A blimp's side fin is turned by a small servo in a well in the hull. Design the piece that closes the well, holds the servo and supports the fin's shaft.

Datum: the shaft's axis at the level of the well's rim; x lengthwise, z outward.

- Well: rim 50.5 × 18.8 mm, centred at x -5.25. The opening runs from x -23.5 to 13 and is 17 wide. Blind screw pilots at x -27.5 and 17.
- Servo: case x -17 to 6, 12 wide, top at z -9.9. Lugs with holes at x -19.5 and 8.5; their upper faces lie at z -15.3.
- Bush for the 6 mm shaft: 8.06 outside, 5 long, with a flange 12 × 1 on top.
- The shaft's shoulder turns at z 2.5.
- The servo's lead comes up beside the case at x -13.5, on either side.

The servo stalls at 0.25 N·m; the fin's weight tips the shaft with 0.04 N·m. Sixty a year, for left and right alike.

Servo and bush must share one axis, or the shaft binds. So one piece holds both, and goes in and out with the servo on it.

- The lid is 52.5 × 20.8 mm and 1.1 mm thick. With the bush's flange it ends at z 2.1, 0.4 mm under the turning shoulder.
- Two posts reach down to the lugs, and the servo is screwed on from below. At stall each screw sees 250 / 28 = 9 N. The posts clear the ends of the well's opening by 0.3 mm and so locate the saddle lengthwise.
- The bush sits in a boss of 11.5 mm, about 8.5 mm from the servo's own bearing. The fin's tipping moment then loads each with about 5 N.
- A thin rib ties the posts to the boss.
- Notches on both edges let the lead out on either side, so one design serves left and right.

It is sintered PA12. The servo's pilots are drilled and the bush's seat is reamed in the same jig, which keeps them in line. The servo itself can still shift by 0.1 mm each way, as its lugs have 2.4 mm holes for the 2.2 mm screws, and the shaft has only 0.025 mm each way in the bush. So the servo's screws are tightened with a shaft in the bush and on the servo's output.

The model, in CadQuery:

```python
"""Pectoral saddle. Lid of the well; the servo hangs from it, and it carries the outer bush.

The origin is on the shaft's axis, 0.9 below the well's rim, so z here is the brief's z plus 0.9.
"""

import cadquery as cq

LEFT, RIGHT = -1, 1
WALL = 0.9
WELL_WIDE = 17
WELL_SCREWS = (-27.5, 17)
WELL_LONG, WELL_ROUND = WELL_SCREWS[1] - WELL_SCREWS[0] + 6, 2.9
COVER_Z, COVER_THICK, FIN_SERVO_Z = 0.9, 1.1, -9
BUSH_D = 8
BUSH_LONG = 5
SERVO_FROM = -17
SERVO_TO = 6
SERVO_HOLES = (-19.5, 8.5)
TAB_OVER = -5.4
PILOT, PILOT_DEEP, CLEAR = 1.7, 7, 2.4  # for 2.2 mm tapping screws


def block(x0, x1, y0, y1, z0, z1):
    return cq.Workplane("XY", origin=(x0, y0, z0)).box(x1 - x0, y1 - y0, z1 - z0, centered=False)


def well_plate(margin, z, thick):
    return (
        cq.Workplane("XY", origin=(sum(WELL_SCREWS) / 2, 0, z))
        .rect(WELL_LONG + 2 * margin, WELL_WIDE + 2 * WALL + 2 * margin)
        .extrude(thick)
        .edges("|Z")
        .fillet(WELL_ROUND + margin)
    )


top, seat = COVER_Z + COVER_THICK, FIN_SERVO_Z + TAB_OVER

part = (
    well_plate(1, COVER_Z, COVER_THICK)
    .union(cq.Workplane("XY", origin=(0, 0, top)).circle((BUSH_D + 3.5) / 2).extrude(-BUSH_LONG))
    .union(block(SERVO_HOLES[0] - 3.7, SERVO_FROM - 0.3, -3, 3, seat, COVER_Z))
    .union(block(SERVO_TO + 0.3, SERVO_HOLES[1] + 4.2, -3, 3, seat, COVER_Z))
    .union(block(SERVO_FROM - 1, SERVO_TO + 1, -WALL / 2, WALL / 2, top - BUSH_LONG, COVER_Z))
)

part = (
    part.faces(">Z").workplane(origin=(0, 0, top))
    .circle(BUSH_D / 2)
    .cutBlind(-BUSH_LONG)
    .edges(cq.selectors.NearestToPointSelector((0, 0, top)))
    .chamfer(0.3)
)

part = (
    part.faces("<Z").workplane(origin=(0, 0, seat))
    .pushPoints([(x, 0) for x in SERVO_HOLES])
    .hole(PILOT, PILOT_DEEP)
)

part = (
    part.faces(">Z").workplane(origin=(0, 0, top))
    .pushPoints([(x, 0) for x in WELL_SCREWS])
    .hole(CLEAR, COVER_THICK)
)

for side in (LEFT, RIGHT):
    part = part.cut(block(-16, -11, *sorted((side * 5.5, side * 12)), COVER_Z, top))  # for the lead

result = part
```
